- Job: shuts the opening through which a scrubbing roller is changed, and carries the roller's idle end. An untrained user takes it off by hand, with the idler on it.
- Datum: the roller's axis and the end plate's outer face; (back, up) in mm at the deck's left end. The right end is the left one turned round, so there the first number counts forward.
- Opening: an arch of radius 73 about the axis, with straight sides down to the plate's foot at -52.
- Plate: threaded M6 at (-61, 70) and (67, 58) for thumb screws.
- Idler stub: 20 across, its end flush with the plate's face, M6 thread on the axis.
- At the right end a hinge stands above 72, from 35 forward. A belt cover begins 92 up.
- Loads: 40 N outward from a spring, up to 184 N upward from the floor.
- Wet and knocked about; 800 a year.

A flat plate is enough, since every neighbour meets it in one plane. It is 4 mm S235, laser cut, tumbled so that hands meet no sharp edge, and powder coated.

It laps over the arch by 4 mm on one side, 10 mm on the other and 9 mm at the top. Its upper edge is stepped down to 70 mm at the hinge's end, 2 mm below the hinge, so the same door fits both ends of the deck.

Three 6.6 mm holes do all the fastening: two for the thumb screws and one for the screw that keeps the idler on the door. Both thumb screws sit above the axis, so the spring tries to lift the lower edge. That is 40 N × 0.07 m = 2.8 N m, and a section of 160 × 4 mm feels 7 MPa. The floor's push acts at the idler's bearing, 11.5 mm inboard of the door, and takes off at most 184 N × 0.0115 m = 2.1 N m of this, and nothing while the roller is raised. So the thumb screws must hold the door on. It would tip on its upper edge, 12 mm above one and 24 mm above the other, which takes 40 N × 0.082 m / (0.012 m + 0.024 m) = 91 N from each; turned by hand to 0.5 N m, each clamps with about 400 N.

The part in CadQuery (millimetres):

```python
"""Idler door, in its place at the deck's left end: x points outward, y back and z up from the deck's centre.
The roller's axis lies at y = 85, z = 0, and the end plate's outer face at x = 403."""

import cadquery as cq

DECK_HALF = 397
END_T = 6
ROLLER_Y = 85
DOOR_HOLES = [(24, 70), (152, 58)]
CLEAR = {3: 3.4, 4: 4.5, 5: 5.5, 6: 6.6, 8: 9}  # ISO 273 medium

END_X = DECK_HALF + END_T

door = (
    cq.Workplane("YZ", origin=(END_X, 0, 0))
    .polyline([(8, -45), (168, -45), (168, 70), (116, 70), (104, 82), (8, 82)])
    .close()
    .extrude(4)
    .edges("|X")
    .fillet(6)
    .faces(">X")
    .workplane(origin=(END_X, 0, 0))
    .pushPoints([*DOOR_HOLES, (ROLLER_Y, 0)])
    .hole(CLEAR[6])
)

result = door
```
